Design the worm that turns one axis of a roof-hung water cannon. It drives a bronze wheel of 60 teeth, module 2, 20 degree pressure angle, at 74 mm centres and a ratio of 60:1, and must hold the axis when the motor is off. Measure along its own axis from the point nearest the wheel's axis. Two 7201 B bearings, 12 x 32 x 10 mm, have their inner faces at ±34 mm, in one straight 32 mm bore through which the worm is fitted. A 12 mm sleeve coupling with a 4 mm key begins at +48 mm. At the other end, a 10 mm socket spanner must turn it by hand; the room there ends at −62 mm. The motor gives 4.5 N m at 90 rpm and 4.9 N m stalled, when the wheel can push 2,250 N along the worm. It runs in grease after long idle spells. 800 are needed a year.

The centres leave 74 − 60 = 14 mm for the worm's pitch radius. The ratio asks for a single start, so the lead is 6.28 mm and the lead angle 4.1 degrees, which locks as long as the friction stays above tan 4.1° × cos 20° = 0.07.

I turn and thread it from 420 stainless, which resists damp and can be hardened. The thread is induction hardened and polished for the bronze; the bearing seats are ground in line.

The thread's tips are 31.6 mm, not the full 32, so that it slides through the bore. At stall, bending at the 23 mm root is about 32 N m, which gives 27 MPa. Shoulders of 17 mm locate the inner rings at ±34 mm.

The seats are 12.01 mm for a light press. Beyond them the shaft drops to 11.96 mm, so bearings and coupling slide on easily. The keyway is 14 mm long, and a 10 mm hexagon is milled on the last 10 mm, ending at −60.

The part in CadQuery (millimetres):

```python
"""Worm."""

import math
import cadquery as cq

module = 2
worm_pitch_d = 28
pressure_angle = 20
lead = math.pi * module
worm_tip_d, worm_root_d, worm_half, worm_neck_d, worm_shoulder_d, worm_shoulder = 31.6, 23, 19, 22, 17, 32
shaft_d = 12
bearing_w = 10
bearing_y = 34
bearing_press = 0.01
worm_drive_end, worm_hex_end, worm_hex_from, worm_hex_af, shaft_play = 67, -60, -50, 10, 0.04
shaft_key = (4, 4, 14)
shaft_key_depth = 2.5
worm_key_y = 57


def chamfered(points):
    """A contour of (diameter, z), in which a third number breaks that corner."""
    out = []
    for k, (d, z, *size) in enumerate(points):
        for other in (points[k - 1], points[(k + 1) % len(points)]) if size else ():
            share = size[0] / math.hypot((other[0] - d) / 2, other[1] - z)
            out.append((d + (other[0] - d) * share, z + (other[1] - z) * share))
        out += [] if size else [(d, z)]
    return out


def turn(points):
    """Revolves a contour about the z axis."""
    section = cq.Workplane("YZ").polyline([(d / 2, z) for d, z in chamfered(points)]).close()
    return section.revolve(360, (0, 0, 0), (0, 1, 0))


def keyway(key, depth, d, z):
    """The pocket of a round-ended key in the +x side of a shaft."""
    return cq.Workplane("YZ", origin=(d / 2 - depth, 0, z)).slot2D(key[2], key[0], 90).extrude(depth + 1)


def worm_end(way, end):
    """From one end of the worm to its thread: shaft, bearing seat, shoulder and neck."""
    seat_end = way * (bearing_y + bearing_w + 1)
    return [(0, end), (shaft_d - shaft_play, end, 0.5), (shaft_d - shaft_play, seat_end + way), (shaft_d + bearing_press, seat_end), (shaft_d + bearing_press, way * bearing_y), (worm_shoulder_d, way * bearing_y),
            (worm_shoulder_d, way * (worm_shoulder + 1)), (worm_neck_d, way * (worm_shoulder - 1.5)), (worm_neck_d, way * (worm_half + 3)), (worm_tip_d, way * (worm_half - 2))]


def worm_gap(d):
    """The width between the worm's flanks at that diameter."""
    return lead / 2 + (d - worm_pitch_d) * math.tan(math.radians(pressure_angle))


first = -4.5 * lead
gap = [(d / 2, first + s * worm_gap(d) / 2) for d, s in ((worm_root_d, -1), (worm_tip_d + 1, -1), (worm_tip_d + 1, 1), (worm_root_d, 1))]
helix = cq.Wire.makeHelix(lead, lead, worm_pitch_d / 2, cq.Vector(0, 0, first))
one_turn = cq.Workplane("XZ").polyline(gap).close().sweep(helix, isFrenet=True)

part = turn([*worm_end(1, worm_drive_end), *worm_end(-1, worm_hex_end)[::-1]])
for k in range(9):
    part = part.cut(one_turn.translate((0, 0, k * lead)))
part = part.cut(keyway(shaft_key, shaft_key_depth, shaft_d, worm_key_y))
around_hex = (
    cq.Workplane("XY", origin=(0, 0, worm_hex_end))
    .circle(shaft_d)
    .polygon(6, worm_hex_af / math.cos(math.pi / 6))
    .extrude(worm_hex_from - worm_hex_end)
)
part = part.cut(around_hex)  # for a spanner, when the power is off

result = part
```
